Right-hand arm of a wet scrubbing head; it carries the brush's drive. In mm, y rearward, z from the ground; the inner face is at x 235.

It swings on a bush with an 11.91 seat at y −109, z 72. The brush turns at y −230, z 40, in a housing inside, held by three M3 screws on a 36 circle, one pointing rearward. The plate keeps the 28 bearing in that housing, and the shaft comes out through it with a 15.7 clip. A 45 pulley covers the three screws from x 238.7 outward. The motor lies inside, 87.2 from the brush axis and 27° up toward the rear, with a 20 boss and M4 holes 22 from its axis, one away from the brush and two square to that. It must slide 3 for belt tension; the peak pull is 122 N.

The hood takes M4 screws at (−191, 78.5), (−186.5, 22) and (−269, 65). A belt cover takes M3 at (−192, 89) and (−168, 42). A 6.35 water pipe ends at (−277, 20.5). So that the head can be lifted, the skin's skirt leaves z 88 from y −205 to −240, and less ahead of that, down to about z 72 at y −278. The head must ride up over low floor edges. 2,000 a year.

All the interfaces lie in one plane, so a flat plate is enough. I take 3.04 mm stainless 304, laser cut, because the edge that meets the floor's bumps will lose its coating and stay wet. It is also powder coated, for looks. Laser and powder are too coarse for the bush's press fit, so its seat is cut small and reamed to 11.91 after coating. The pipe's hole, with only 0.15 mm of play, and the threads are plugged against the powder.

The pulley starts only 0.7 mm outside the plate, so no screw head may stand proud under pulley or belt. The housing and hood screws are countersunk, 1.7 mm deep for M3 and 2.3 mm for M4, which the sheet can just hold. The belt cover's M3 threads are tapped in the plate.

The motor's boss and its three screws sit in slots that run along the belt's line, with 3 mm of travel, so sliding the motor tightens the belt and doesn't twist it.

The lower edge runs 10 mm above the floor. At the front it climbs to 16.5 mm over the last 18 mm, about 20°, so a low edge pushes the head up instead of stopping it.

CAD program (build123d, mm):

```python
"""Drive plate."""

import math
from build123d import *

CUT = Mode.SUBTRACT
T30 = 3.04
CLEAR = {3: 3.4, 4: 4.5, 5: 5.5, 6: 6.6}  # clearance holes
ROLLER_Y, ROLLER_R = -230, 40
ROLLER = (ROLLER_Y, ROLLER_R)
PIVOT = (-109, 72)  # y, z of the head's cross shaft


def rod(d, a, b, d_end=None):
    """A round from a to b; with d_end, a cone."""
    run = Vector(b) - Vector(a)
    start = Plane(a, z_dir=run)
    return Solid.make_cone(d / 2, d_end / 2, run.length, start) if d_end else Solid.make_cylinder(d / 2, run.length, start)


def rounded(points):
    """A face through corners (u, v) or (u, v, radius)."""
    face = Face(Wire.make_polygon([p[:2] for p in points]))
    for p in points:
        if len(p) > 2:
            face = face.fillet_2d(p[2], [face.vertices().sort_by_distance((*p[:2], 0))[0]])
    return face if face.normal_at().Z > 0 else -face


X = Vector(1, 0, 0)
Y = Vector(0, 1, 0)
PLATE_X = 235  # inner faces of the side plates
PLATE_OUT = PLATE_X + T30
PORTS = [(-191, 78.5, 225), (-186.5, 22, 0), (-269, 65, 100)]
SPRAY_Y = -277
SPRAY_Z = 20.5
SPRAY_HOLE = 6.5
BELT_C = 87.16
BELT_ANGLE = 27
BELT_PLANE = Plane((0, *ROLLER), (0, math.cos(math.radians(BELT_ANGLE)), math.sin(math.radians(BELT_ANGLE))), X)
MOTOR_PCD = 44


def on_belt(u, v):
    return tuple(BELT_PLANE.from_local_coords((u, v)))[1:]


MOTOR = on_belt(BELT_C, 0)
MOTOR_SCREWS = [on_belt(BELT_C + u * MOTOR_PCD / 2, v * MOTOR_PCD / 2) for u, v in ((1, 0), (0, 1), (0, -1))]
CASE_EARS = [(56, 26.5), (56, -26.5)]
SKID = (-268, 10, 15)  # from here the side plates rise toward the front, and lift the head over an edge
PLATE_CROWN = (-239, 85, 45)  # up to here they follow the skirt, which they near when the head is lifted
CARTRIDGES = [Plane((-PLATE_OUT, *ROLLER), Y, X), Plane((PLATE_X, *ROLLER), Y, -X)]
HOUSING_PCD = 36
HOUSING_HOLES = [(HOUSING_PCD / 2 * math.cos(math.radians(a)), HOUSING_PCD / 2 * math.sin(math.radians(a))) for a in (0, 120, 240)]
BUSH = (9.6, 11.91, 7.9, 17.5, 1.2)  # 3/8 x 15/32 x 5/16 inch: bore, outside, length, flange, its thickness


def holes(d, spots):
    """Round holes in the open sketch."""
    with Locations(*[tuple(p)[:2] for p in spots]):
        Circle(d / 2, mode=CUT)


def arm_outline(front, rear):
    """A side plate of the head, which swings on the cross shaft."""
    return rounded([SKID, *front, (PIVOT[0] + 13, PIVOT[1] + 11, 11), (PIVOT[0] + 13, PIVOT[1] - 12, 11), *rear])


def cartridge_holes(k):
    return [tuple(CARTRIDGES[k].from_local_coords(p))[1:] for p in HOUSING_HOLES]


SINK = {3: 6.8, 4: 9.1}


def sink(x, side, d, spots):
    """Countersinks in a face that looks along x."""
    return [rod(SINK[d], (x, y, z), (x - side * (SINK[d] - CLEAR[d]) / 2, y, z), CLEAR[d]) for y, z, *_ in spots]


with BuildPart() as plate:
    with BuildSketch(Plane.YZ.offset(PLATE_X)):
        add(arm_outline([(-286, 16.5, 2), (-286, 28, 6), (-278, 69, 10), PLATE_CROWN, (-204, 85, 6), (-197, 93.5, 5), (-165, 106, 14), (-138, 104, 20)], [(-156, 48, 10), (-166, 10, 5)]))
        holes(24, [ROLLER])
        holes(BUSH[1], [PIVOT])
        holes(SPRAY_HOLE, [(SPRAY_Y, SPRAY_Z)])
        holes(CLEAR[4], PORTS)
        holes(CLEAR[3], cartridge_holes(1))
        holes(3, [on_belt(*p) for p in CASE_EARS])
        with Locations(MOTOR):  # slots for the belt's tension
            SlotCenterToCenter(3, 20.4, BELT_ANGLE, mode=CUT)
        with Locations(*MOTOR_SCREWS):
            SlotCenterToCenter(3, CLEAR[4], BELT_ANGLE, mode=CUT)
    extrude(amount=T30)
    add(sink(PLATE_OUT, 1, 3, cartridge_holes(1)) + sink(PLATE_OUT, 1, 4, PORTS), mode=CUT)

result = plate.part
```
